Front body of a panel-mounted RJ45 socket. Millimetres: y back from the face, z up from the underside of the jack's lugs, x from its centre.

- Plug: opening 11.9 x 6.8, floor z 5.6; tab slots 6.3 and 4.06 wide, their floors z 3.7 and 2.65, catch at y 2.4. Behind that, the body takes 5.89, and a nose 6.1 wide 2.34 more. Push 30 N, pull 75 N.
- Panel: hole 14.8 x 19.3, sheet 1.5, front at y 8.3; visible face 14.5 x 16. Fitted from behind, freed by finger.
- Eight spring tips, 0.48 wide, 0.45 thick, pitch 1.02, slope down to the rear at 26 degrees. The middle of each end is at y 9.3, z 10.05; its underside presses down at z 9.84. They mustn't touch.
- Contact carrier: 12.1 wide, z 12.4 to 16.4 (17.5 near y 12), from y 1.2; a rib 9.8 wide down to z 11.4 at y 8.6.
- Circuit board: front at y 16.2, 13.6 wide, z 2.6 to 19.
- Terminal block behind y 17.8: hook shoulders y 15.6, z 7.2 to 11.8, x ±7.35.
- Clear body; UL 94 V-0; 500,000 yearly.

A see-through body and a finger-worked catch both point to clear V-0 polycarbonate, injection moulded so that the panel latch is part of the piece.

The latch is 1.0 thick and 8.6 wide, with rounded root corners. An opening between its two pads spreads the bending. Two fixed lugs hold the panel's lower edge.

The plug's body stops on a wall at y 8.6, 6.2 behind the catch. An arch through that wall, 6.41 wide and up to z 8.72, lets the nose pass. The 1.1 bar above it carries eight slots, 0.6 wide and flared at the top, which take the spring tips and leave ribs of 0.42 between them.

Everything behind is hollowed from the rear, so carrier and board slide in. Four corner ledges seat the board at y 16.2. Side windows end at y 15.8, which gives the hooks 0.2 of play.

The mould opens along y with 0.5 degree of draft, save for the comb, the tab slots, the lugs and the two dimples in the face, which are straight and at most 2.4 deep. Slides form the windows, the lugs' backs, and the latch's back and opening.

CAD program (CadQuery, mm):

```python
"""Housing."""

from math import cos, radians, tan
import cadquery as cq

DRAFT = 0.5
LEAN = tan(radians(DRAFT))
WALL = 1.1
PLAY, FIT = 0.1, 0.05
FACE_W, FACE_H, NOSE_L = 14.5, 16, 10  # keystone face
BODY_W, BODY_H, HOUSING_L, CORNER, EDGE = 16, 19.6, 17.8, 0.5, 0.3
SHOULDER_Y, SHOULDER_Z = 15.2, 17.4
LEDGE_L = 3.8
PANEL_Y = 8.3  # keystone hole 14.8 x 19.3: its 1.5 sheet lies between here and NOSE_L
LUG_H, LUG_W, LUG_L, LUG_X = 1.4, 3.5, 1.2, 3.1
MID = LUG_H + BODY_H / 2
FACE_Z = LUG_H + HOUSING_L * LEAN
LATCH_W, LATCH_SLIT, LATCH_ROOT, LATCH_TIP = 8.6, 1.3, 16.2, 5.8
LATCH_Z, LATCH_T, LATCH_R, EYE_Y, EYE_W, EYE_L = 19.7, 1, 0.8, 12.4, 3.4, 4.4
LINTEL = 1.9  # depth of the beam in which the latch is rooted
ROOF_Z = LUG_H + BODY_H - (HOUSING_L - LATCH_ROOT) * LEAN
SEAT_Z, TOOTH_Z, TOOTH_L, RAMP_R = 21, 22, 0.3, 5
PAD_X, PAD_W, PAD_L, PAD_Z = 2.8, 2, 1.1, 22
WINDOW_Y, WINDOW_Z = (NOSE_L + WALL, 15.8), (7.1, 11.9)
DIMPLE_X, DIMPLE_Z, DIMPLE_D, DIMPLE_HOLE = 5.2, 3.4, 2.6, 1.2
PORT_W, PORT_H, PORT_Z, PORT_L = 11.9, 6.8, 5.6, 8.6
TAB_W, TAB_Z, NECK_W, NECK_Z, CATCH_Y = 6.3, 3.7, 4.06, 2.65, 2.4
PITCH = 1.02
PIN_X = [(n - 3.5) * PITCH for n in range(8)]
SPRING_T = 0.45
KNEE_Y = 1.5
KNEE_Z = 13.85
SLOPE = 26
TIP_Y = 9.3
COMB_W = 9.8
COMB_SPLIT = (10.8, 11.4)
COMB_MOUTH = 0.8
TIP_Z = KNEE_Z - (TIP_Y - KNEE_Y) * tan(radians(SLOPE))
COMB_Z = TIP_Z - SPRING_T / 2 * cos(radians(SLOPE))
ARCH_Z = COMB_Z - WALL  # the RJ45 plug's nose, 6.1 wide and 2.34 long, passes through the stop wall under the comb
CARRIER_W = 12.1
CARRIER_Z = (PORT_Z + PORT_H, 16.4)
GROOVE = 0.6
BOARD_T = 1.6
BOARD_Y = HOUSING_L - BOARD_T


def facing(y, way, z=0):
    """The cross section at y, looking to the rear (1) or to the front (-1)."""
    return cq.Workplane(cq.Plane(origin=(0, y, z), xDir=(-way, 0, 0), normal=(0, way, 0)))


def band(plane, width, low, high, length, taper=None, at=(0,)):
    """Bars from low to high, centred on each place in at."""
    places = [(x, (low + high) / 2) for x in at]
    return plane.pushPoints(places).rect(width, high - low).extrude(length, taper=taper)


def pair(x):
    return -x, x


def mirrored(half):
    """An outline from its right half."""
    return half + [(-x, y) for x, y in half[::-1]]


def comb_slots(mouth, end):
    """A slot for each spring's tip, flared at its mouth to lead it in."""
    outline = mirrored([(GROOVE / 2, end), (GROOVE / 2, (2 * mouth + end) / 3), (COMB_MOUTH / 2, mouth)])
    slots = facing(PORT_L, 1)
    for pin in PIN_X:
        slots = slots.polyline([(pin + x, z) for x, z in outline]).close()
    return slots.extrude(WALL)


def body(inset):
    """The rear of the housing with its round shoulder, inset from the outside."""
    front, low, top = NOSE_L + inset, LUG_H + inset, LUG_H + BODY_H - inset
    half = BODY_W / 2 - inset
    shoulder = (front, SHOULDER_Z - inset / 4)
    shape = (
        cq.Workplane("YZ", origin=(-half, 0, 0))
        .polyline([shoulder, (front, low + (HOUSING_L - front) * LEAN), (HOUSING_L, low),
                   (HOUSING_L, top), (SHOULDER_Y, top - (HOUSING_L - SHOULDER_Y) * LEAN)])
        .tangentArcPoint(shoulder, relative=False)
        .close()
        .extrude(2 * half)
    )
    sides = [(half - HOUSING_L * LEAN, 0), (half + HOUSING_L * LEAN, 2 * HOUSING_L)]
    return shape.intersect(cq.Workplane("XY").polyline(mirrored(sides)).close().extrude(TOOTH_Z))


def latch_room():
    """The opening in the shoulder in which the latch bends."""
    return band(facing(NOSE_L - WALL, 1), LATCH_W + 2 * LATCH_SLIT + PLAY, SHOULDER_Z - WALL / 2, TOOTH_Z,
                LATCH_ROOT - NOSE_L + WALL, DRAFT)


def latch_eye():
    """The opening between the pads, which spreads the bending along the latch."""
    return (
        cq.Workplane("XY", origin=(0, EYE_Y, LATCH_Z))
        .rect(EYE_W, EYE_L)
        .extrude(TOOTH_Z - LATCH_Z)
        .edges("|Z")
        .fillet(LATCH_R)
    )


def housing_room():
    """All that is hollowed from the rear."""
    back = NOSE_L + WALL
    floor = FACE_Z + WALL - back * LEAN
    width = CARRIER_W + 2 * PLAY + 2 * (back - WALL) * LEAN
    lintel = band(facing(HOUSING_L, -1), 2 * BODY_W, LUG_H + BODY_H - LINTEL, TOOTH_Z, HOUSING_L - NOSE_L, -DRAFT)
    ledges = (  # ledges that seat the board
        facing(NOSE_L, 1, MID)
        .rarray(width + WALL, BODY_H - 2 * WALL, 2, 2)
        .rect(WALL, 2 * LEDGE_L)
        .extrude(BOARD_Y - NOSE_L, taper=DRAFT)
    )
    room = body(WALL).cut(lintel).cut(ledges)
    for end, wide, low, high, at in [
        (PORT_L + WALL, width, floor, CARRIER_Z[0], (0,)),  # behind the comb wall
        (WALL, width, CARRIER_Z[0] - PLAY, CARRIER_Z[1] + 2 * PLAY, (0,)),  # carrier pocket
        (CATCH_Y, TAB_W + 2 * (back - CATCH_Y) * LEAN, floor, ARCH_Z, (0,)),  # way of the plug's tab and nose
        (CATCH_Y + WALL, 2, floor, PORT_Z - WALL, pair(width / 2 - 1)),  # cored corners
    ]:
        room = room.union(band(facing(back, -1), wide, low, high, back - end, DRAFT, at))
    return room


heel, foot, back, half = LATCH_ROOT + PLAY, LUG_H + BODY_H - LINTEL, LATCH_Z + LATCH_T + PLAY / 5, LATCH_W / 2
latch = (
    cq.Workplane("YZ", origin=(-LATCH_W, 0, 0))
    .polyline([(LATCH_TIP, LATCH_Z + 0.4), (LATCH_TIP, LATCH_Z + PLAY), (LATCH_ROOT, LATCH_Z), (LATCH_ROOT, foot), (heel, foot),
               (heel, ROOF_Z), (LATCH_ROOT, ROOF_Z), (LATCH_ROOT - WALL, back), (NOSE_L + PAD_L, back + PLAY / 2),
               (NOSE_L, SEAT_Z), (PANEL_Y, SEAT_Z), (PANEL_Y, TOOTH_Z), (PANEL_Y - TOOTH_L, TOOTH_Z)])
    .radiusArc((LATCH_TIP, LATCH_Z + 0.4), -RAMP_R)  # the ramp reaches down past the edge of the panel's hole
    .close()
    .extrude(2 * LATCH_W)
    .edges(cq.selectors.NearestToPointSelector((0, LATCH_ROOT, LATCH_Z)))
    .fillet(CORNER)
    .edges(cq.selectors.NearestToPointSelector((0, LATCH_ROOT - WALL, back)))
    .fillet(RAMP_R)
)
side = [(half - LATCH_ROOT * LEAN, 0), (half, LATCH_ROOT), (half + LATCH_R + PLAY, LATCH_ROOT), (half + LATCH_R + PLAY, heel)]
plan = (  # rounded at the root, where it bends most
    cq.Workplane("XY")
    .polyline(mirrored(side))
    .close()
    .extrude(TOOTH_Z)
    .edges("|Z")
    .edges(cq.selectors.BoxSelector((-half - FIT, LATCH_ROOT - FIT, 0), (half + FIT, LATCH_ROOT + FIT, TOOTH_Z)))
    .fillet(LATCH_R)
)
latch = latch.intersect(plan).cut(latch_eye())
for x in pair(PAD_X):  # pads behind the panel
    latch = latch.union(
        cq.Workplane("YZ", origin=(x - PAD_W / 2, 0, 0))
        .polyline([(NOSE_L, LATCH_Z + EDGE), (NOSE_L + 2 * PAD_L, LATCH_Z + EDGE), (NOSE_L + PAD_L, PAD_Z), (NOSE_L, PAD_Z)])
        .close()
        .extrude(PAD_W)
    )

housing = (
    body(0)
    .edges()
    .filter(lambda e: abs(e.Center().x) > FACE_W / 2 and e.Center().y < HOUSING_L - PLAY)
    .fillet(CORNER)
    .cut(latch_room())
)
grow = 2 * (NOSE_L + WALL) * LEAN
nose = (
    facing(NOSE_L + WALL, -1, FACE_Z + FACE_H / 2)
    .placeSketch(cq.Sketch().rect(FACE_W + grow, FACE_H + grow).vertices().fillet(CORNER + PLAY))
    .extrude(NOSE_L + WALL, taper=DRAFT)
    .faces("<Y")
    .edges()
    .fillet(EDGE)
)
housing = housing.union(nose).cut(housing_room()).union(latch)
for x in pair(LUG_X):
    housing = housing.union(
        cq.Workplane("YZ", origin=(x - LUG_W / 2, 0, 0))
        .polyline([(PANEL_Y - LUG_L, 0), (PANEL_Y, 0), (PANEL_Y, FACE_Z + PLAY), (PANEL_Y - 2 * LUG_L, FACE_Z + PLAY)])
        .close()
        .extrude(LUG_W)
    )

grow = PORT_L * LEAN
# plug cavity
housing = housing.cut(band(facing(0, 1), PORT_W + 2 * grow, PORT_Z - grow, PORT_Z + PORT_H + grow, PORT_L, DRAFT))
# stepped notch, whose shoulders catch the plug's tab
housing = housing.cut(band(facing(0, 1), TAB_W, TAB_Z, ARCH_Z, CATCH_Y))
housing = housing.cut(band(facing(0, 1), NECK_W, NECK_Z, ARCH_Z, CATCH_Y))
# comb for the springs' tips; the carrier's half fits into the notch above it
housing = housing.cut(comb_slots(COMB_SPLIT[0], COMB_Z))
housing = housing.cut(band(facing(PORT_L, 1), COMB_W + 2 * FIT, COMB_SPLIT[0], CARRIER_Z[0], WALL))
housing = (
    housing.copyWorkplane(facing(0, -1))
    .pushPoints([(x, DIMPLE_Z) for x in pair(DIMPLE_X)])
    .cboreHole(DIMPLE_HOLE, DIMPLE_D, EDGE, depth=CATCH_Y)
)
for x in pair(BODY_W / 2):  # windows for the block's hooks
    housing = housing.cut(
        cq.Workplane("XY")
        .box(2 * (WALL + PLAY), WINDOW_Y[1] - WINDOW_Y[0], WINDOW_Z[1] - WINDOW_Z[0])
        .translate((x, sum(WINDOW_Y) / 2, sum(WINDOW_Z) / 2))
    )

result = housing
```
